We need the posts that carry the electrics chassis inside a bench instrument. Each stands on the cabinet's 3 mm steel floor and holds the chassis' underside 12 mm above it. The chassis is 2 mm sheet with 5.5 mm holes. One M5 x 10 screw goes down through it into each post, and is undone when the chassis comes out for repair.

Six posts share a loaded chassis of about 10 kg. They stand at x = -166 and 216, y = -260, -60 and 250 mm from the chamber's axis. Air slots in the floor come within 14 mm of the nearest post's centre. The post must not turn when its screw is tightened, and nobody can reach under the floor with a spanner. The cabinet is indoors and dry. 240 a year.

The post has to stay put with no access from below, so it is welded to the floor. That calls for a plain weldable steel, S235, turned from bar.

It is 12 mm high, as the chassis asks, and 14 mm across. That leaves 4.5 mm of wall round the M5 thread and keeps its edge 7 mm from the nearest air slot, which is room for the weld.

The thread runs right through, which is simpler to tap than a blind hole. The screw passes 2 mm of sheet and enters 8 mm, so its tip stops 4 mm above the floor. Both ends have a 0.5 mm chamfer. Load doesn't matter here: 10 kg on six posts is about 16 N each, on 134 mm² of steel.

The part in CadQuery (millimetres):

```python
"""Chassis boss."""

import cadquery as cq

BOSS_D, BOSS_H = 14, 12

# A round bar with both ends chamfered
result = (
    cq.Workplane("XY")
    .circle(BOSS_D / 2)
    .extrude(BOSS_H)
    .faces("<Z or >Z")
    .edges()
    .chamfer(0.5)
    .cut(cq.Workplane("XY").circle(5 / 2).extrude(BOSS_H))
)
```
